- Seals the cap of a robot joint against dust and splashes (IP54).
- Lies on the housing's flat rim: 110 mm bore, 116 mm outside. At four places, 90° apart, the rim widens inward round a screw, to 3.3 mm from the screw's centre.
- Four M2.5 screws on a 107 mm circle pass through it.
- The cap has an outer lip, 114 mm inside, that seats on the rim metal to metal. Within the lip, 0.8 mm of height is left.
- The cap is flat above the gasket from 100.4 mm diameter outward.
- It is opened now and then for service, and grease may reach it.
- 6,000 a year.

The cap's lip fixes the closed height at 0.8 mm, so the free thickness alone sets the squeeze. A 1 mm sheet gives 20 %, however hard the screws are pulled. NBR stands the grease. A flat ring with four holes needs only a steel-rule die.

The outside is 113.6 mm, 0.2 mm clear of the lip all round, so the rubber isn't trapped under the metal seat. On the rim itself only 1.8 mm of width is left. I let the ring run 1.2 mm inward over the bore, which makes the strip 3 mm wide and easier to handle. Round each screw it follows the rim's noses, and the 2.7 mm hole keeps nearly 2 mm of rubber on its inner side.

CAD program (build123d, mm):

```python
"""Large cap gasket."""

import math
from build123d import *

LEAD_IN = 0.5
SCREW_HEAD = {2: (3.8, 1.5), 2.5: (4.5, 2), 3: (5.5, 2.5), 4: (7, 3), 8: (13, 6)}  # ISO 4762: head, key
SUNK_HEAD = {2.5: (5.6, 1.5), 3: (6.72, 2)}  # ISO 10642: head, key
PILOT_HEIGHT = 2
SEAM_SEAL = 2
CAP_LIP = 1
CAP_SCREW_ANGLES = (45, 135, 225, 315)
GASKET = 1
WINDOW_SHIFT = 0.1
SPOT_DEPTH = 1
FLANGE_SCREW_SUNK = 0.2
RETAINER = 2
WAVE_SPRING, BEARING_LIP = 1.4, 1.1
BRAKE_FLANGE = 1.5
ENCODER_ROOM = 5
ENCODER_FACE = 3.6
READER_THICK = 1
SHIM = 1
TUBE_BEARING_WIDTH = 4
SHEET = 2
SPACER = 3


class Joint:
    """A joint unit's levels, from its coupling face (z = 0) toward its cap. The branch points along +x."""

    def __init__(s):
        s.branch_d = s.d - 1
        s.skirt = s.bore + 1
        s.flange_d, s.seal_seat = s.skirt - SEAM_SEAL, s.skirt + SEAM_SEAL
        s.flange_circle, s.flange_screws = (s.pilot + s.flange_d) / 2 - LEAD_IN, [a + 360 / s.count for a in (0, 180)]
        s.flange_countersink = SUNK_HEAD[s.keeper][0] + 2 * FLANGE_SCREW_SUNK
        s.holes = [(k + 0.5) * 360 / s.count for k in range(s.count)]
        s.spline_holes = [(k + 0.5) * 360 / s.spline_count for k in range(s.spline_count)]
        s.windows = [s.first_window + k * 360 / s.count for k in range(s.count)]
        s.pillars = [s.first_pillar + 120 * k for k in range(3)]
        s.z_roller = s.flange + s.brim
        s.z_heads = s.z_roller + s.roller_width
        s.z_keeper = s.flange + s.keeper_length + 0.5
        s.z_spline = s.z_heads + 1
        s.z_plate = s.z_spline + s.spline_width
        s.z_web = s.z_plate + s.plate
        s.z_spline_screw = s.z_web + PILOT_HEIGHT - s.screw - 0.3
        s.z_plate_screw = s.z_web + s.web - SPOT_DEPTH
        s.z_pocket = s.z_web + s.window_floor
        s.z_front_bearing = s.z_plate + s.bearing_setback
        s.z_retainer = s.z_front_bearing - RETAINER
        s.retainer_circle = s.bearing_d + 6.4
        s.z_stack = s.z_web + PILOT_HEIGHT + 1 + s.winding
        s.z_stack_end = s.z_stack + s.stack
        s.z_rotor, s.z_rotor_end = s.z_stack - 2, s.z_stack_end + 2
        s.z_bulkhead = s.z_stack_end + s.winding + 1.5
        s.z_rear_bearing = s.z_rotor_end + 1.5
        s.z_brake = s.z_rear_bearing + s.bearing_width + WAVE_SPRING + BEARING_LIP
        s.z_reader = s.z_brake + BRAKE_FLANGE + s.pillar
        s.z_encoder = s.z_reader - ENCODER_ROOM
        s.z_shaft_end = s.z_encoder - 2.8 - SHIM
        s.z_tube_step = s.z_encoder + 0.5 - SHIM
        s.z_rings = s.z_encoder + ENCODER_FACE
        s.z_tube_bearing = s.z_rings + 0.6
        s.z_tube_end = s.z_tube_bearing + TUBE_BEARING_WIDTH
        s.z_wire_plate = s.z_reader + READER_THICK
        s.z_board = s.z_wire_plate + SHEET + SPACER
        s.seat = s.journal - 0.5
        s.lead_radius = (s.stator + s.air_gap_d) / 4 - 0.3
        s.reader_d = s.pillar_circle + 8
        s.roller_d = s.brim_d + 2
        s.cable_way, s.tube_outside = s.tube_bore + 1, s.tube + s.tube_oversize
        s.window, s.window_circle = SCREW_HEAD[s.screw][0] + 1, s.circle - 2 * WINDOW_SHIFT


class Large(Joint):
    name = "Large"
    d, length, z_branch, branch = 116, 136, 73, 65
    cap_circle, cap_flat, cap_centre = 107, 101, 96
    seam_mark, branch_marks = 90, (0, 180)
    bore, web, sleeve, cap_boss = 110, 8, 91, 6.6
    circle, count, screw, screw_length, pilot, branch_flange = 102, 12, 4, 35, 90, 10  # coupling
    first_window, window_floor, rib, notch, motor_lead = 0, 2.5, 8.6, 17, 105
    plate_screw, plate_screw_length, plate_circle, plate_screws = 4, 16, 101, (15, 75, 105, 165, 195, 255, 285, 345)
    flange, tube, tube_oversize, tube_bore, keeper, keeper_length, flange_screw_length = 4, 19, 0.05, 15, 3, 20, 10
    tube_bearing, tube_journal, tube_bearing_d, tube_shim = "6703", 17, 23, 24
    v_ring, v_section, v_body, v_width = "VA-20", 4, 4.7, 6
    gear_size, teeth_d, brim, spline_d, spline_width, spline_circle, spline_count, spline_screw_length = 25, 63.5, 3, 85, 10, 77, 16, 20
    roller_bore, roller_circle, roller_width, roller, brim_d = 66, 88, 20, 3.2, 108
    plate, plate_d, register, bearing_setback = 7, 109, 88, 3
    stator, stack, winding, air_gap_d, rotor_bore, stator_rim, lead_hole = 85, 23, 5.5, 63, 51, 2.2, 8
    bearing, journal, bearing_d, bearing_width, inner_ring_d = "6805", 25, 37, 7, 28.8
    wave_strip, wave_free, wave_force = 0.5, 2.6, 60  # the rear bearing's wave spring
    shaft_bore, flats, shoulder, rotor_seat, hub_collar = 20, 23, 27.5, 28, 1.5
    brake_d, brake_torque, pillar, pillar_circle, first_pillar, encoder_d = 66, 2.5, 20, 74, 80, 48
    board_d, board_notch, riser, bundle = 98, 43, 49, 4.2
    motor_torque, gear_torques, rated, peak = 2.4, (87, 140, 204), 140, 200  # the gear: at 2000 rpm, lasting, peak


L = Large()
DOWN = (Align.CENTER, Align.CENTER, Align.MAX)


def on_circle(radius, angle, z=0):
    return (radius * math.cos(math.radians(angle)), radius * math.sin(math.radians(angle)), z)


def above(z):
    return Plane.XY.offset(z)


def holes(face, d, depth, circle=0, angles=(0,)):
    """Holes from a face into the piece that is being built."""
    with Locations(*[face.location * Pos(on_circle(circle / 2, a)) for a in angles]):
        Cylinder(d / 2, depth, align=DOWN, mode=Mode.SUBTRACT)


def cap_bosses(s, z):
    """Four noses that stand in from the wall and take the cap's screws."""
    with BuildSketch(above(z)) as sketch:
        with Locations(*[Rot(0, 0, a) * Pos(s.cap_circle / 2, 0) * Rot(0, 0, -45) * Pos(3, 3) for a in CAP_SCREW_ANGLES]):
            RectangleRounded(s.cap_boss + 6, s.cap_boss + 6, s.cap_boss / 2)
    return sketch.sketch


s = L

with BuildPart() as part:
    with BuildSketch():
        Circle(s.d)
        Circle(s.bore / 2 - 1.2, mode=Mode.SUBTRACT)
        add(cap_bosses(s, 0))
        Circle(s.d / 2 - CAP_LIP - 0.2, mode=Mode.INTERSECT)
    extrude(amount=GASKET)
    holes(above(GASKET), 2.7, GASKET, s.cap_circle, CAP_SCREW_ANGLES)

result = part.part
```
